Inside a robot's elbow, a motor bracket is clamped to the casting's wall by two M4 screws driven from outside. Once the motor is in, no hand or spanner reaches behind the bracket. We need something there for the screws to go into, which stays put before they bite.

The screws are 24 mm apart, one above the other. The bracket is 40 mm high, centred on them, and has an upright channel 10.6 mm wide and 7 mm deep, open at the top. The motor's side is 1 mm in front of the channel's mouth. To set the belt, the bracket slides 1.5 mm up or down while the screws stay in place. Belt pull is about 50 N. The screws reach 4 mm past the channel's floor. It is dropped in from above. Quantity: 1,500 a year.

One strip with both threads replaces two loose nuts. It is 10 mm wide in the 10.6 mm channel, so it cannot turn when the screws are driven.

A head 18 mm wide at the top is too broad for the channel and hangs on the bracket's upper end, so the strip waits there by itself, at the right height once the bracket is raised by 1.5 mm. The head starts 21.5 mm above the middle, 1.5 mm over the bracket's end when that is centred. The bracket can therefore slide its full 1.5 mm upward without lifting the strip.

It is 6 mm thick. The M4 threads engage over 4 mm, one diameter, and the screw ends finish 2 mm inside the strip. For the threads alone 4 mm would do, but that would leave 4 mm to the motor, which is too much. Nothing holds the strip against the channel's floor, so a screw that is pushed in could drive a 4 mm strip back those 4 mm, and would then only touch it and never bite. At 6 mm it can back off only 2 mm, and the screws catch it with their last 2 mm, nearly three turns, and draw it home.

S355 plate is laser cut to the outline, 43.5 mm long, then drilled and tapped in a jig. Zinc plating stops rust in a place that nobody sees again.

The model, in CadQuery:

```python
"""Nut strip. Until its screws are in, it hangs in the bracket's channel by its head.

It is drawn lying down: +x is up in the elbow, the origin is midway between the screws, and z = 0 is the face toward the motor.
"""

import cadquery as cq

J4_TAKE_UP = 1.5
J4_NUT_PITCH = 24
SERVO_100 = {"frame": 40}
NUT_STRIP_WIDE, NUT_STRIP_T = 10, 6  # so thick that the screws still catch it when they push it back to the motor


def nut_strip_blank():
    neck = SERVO_100["frame"] / 2 + J4_TAKE_UP
    end = -J4_NUT_PITCH / 2 - 5
    head = (
        cq.Workplane("XY", origin=(neck, 0, 0))
        .box(5, 18, NUT_STRIP_T, centered=(False, True, False))
        .edges("|Z").fillet(1)
    )
    return (
        cq.Workplane("XY", origin=(end, 0, 0))
        .box(neck + 3 - end, NUT_STRIP_WIDE, NUT_STRIP_T, centered=(False, True, False))
        .edges("|Z").fillet(1)
        .union(head)
    )


strip = (
    nut_strip_blank()
    .faces(">Z").workplane(origin=(0, 0, 0))
    .rarray(J4_NUT_PITCH, 1, 2, 1)
    .hole(4)
)

result = strip
```
